A gripper's jaw chamber needs a lid on its finger side that keeps out coolant and chips; it carries no jaw load, and 600 are needed a year. It lies on a flat body face of 86 x 42 mm with R5 corners, over a nitrile gasket that stands 0.35 mm out of its groove, and is held by M3 x 10 countersunk screws at x ±16, y ±15.5 from the centre. Mounting screws with 7 mm heads must pass at x ±26, y ±16, and M3 set screws in the body at x 0 and ±38, y ±17.5 must stay within reach of a key; fingers work close below, so at most 5 mm may be added to the body.

Coolant and chips strike this face directly, so it is stainless 304. A flat outline with round holes suits laser cutting from cold-rolled sheet, with drilling and countersinking after it.

At 3 mm thick, the sheet takes the M3 countersinks, 6.92 mm wide and 1.76 mm deep, with 1.24 mm of straight hole left below them. The heads end about 0.1 mm under the face, clear of the fingers. The outline repeats the body's 86 x 42 mm with R5 corners, and its outer edge is broken by 0.3 mm.

Four 7.4 mm holes pass the mounting screws' heads. Six 3.4 mm holes lie over the set screws. They pass a key and also the M3 screws themselves, so a screw can be changed with the plate in place.

The part in CadQuery (millimetres):

```python
"""Closing plate."""

import cadquery as cq

CLEAR = {3: 3.4, 4: 4.5, 5: 5.5, 6: 6.6}
EDGE = 0.3
LENGTH = 86
DEPTH = 42
CORNER_R = 5
CLAMP_X, CLAMP_Y = 38, 17.5
MOUNT_X = 26
MOUNT_Y = 16
MOUNT_BORE_D = 7.4
PLATE_T = 3
PLATE_SCREW_X = 16
PLATE_SCREW_Y = 15.5
SINK_D = 6.92
SIDES = (1, -1)
MOUNT_HOLES = [(i * MOUNT_X, j * MOUNT_Y) for i in SIDES for j in SIDES]
PLATE_HOLES = [(i * PLATE_SCREW_X, j * PLATE_SCREW_Y) for i in SIDES for j in SIDES]
CLAMP_HOLES = [(i * CLAMP_X, j * CLAMP_Y) for j in SIDES for i in (1, 0, -1)]


plate = (
    cq.Workplane("XY")
    .box(LENGTH, DEPTH, PLATE_T, centered=(True, True, False))
    .edges("|Z")
    .fillet(CORNER_R)
    .faces("<Z")
    .edges()
    .chamfer(EDGE)
)
plate = (
    plate.faces("<Z")
    .workplane(origin=(0, 0, 0))
    .pushPoints(MOUNT_HOLES)
    .hole(MOUNT_BORE_D)
    .faces("<Z")
    .workplane(origin=(0, 0, 0))
    .pushPoints(CLAMP_HOLES)
    .hole(CLEAR[3])
    .faces("<Z")
    .workplane(origin=(0, 0, 0))
    .pushPoints(PLATE_HOLES)
    .cskHole(CLEAR[3], SINK_D, 90)
)

result = plate
```
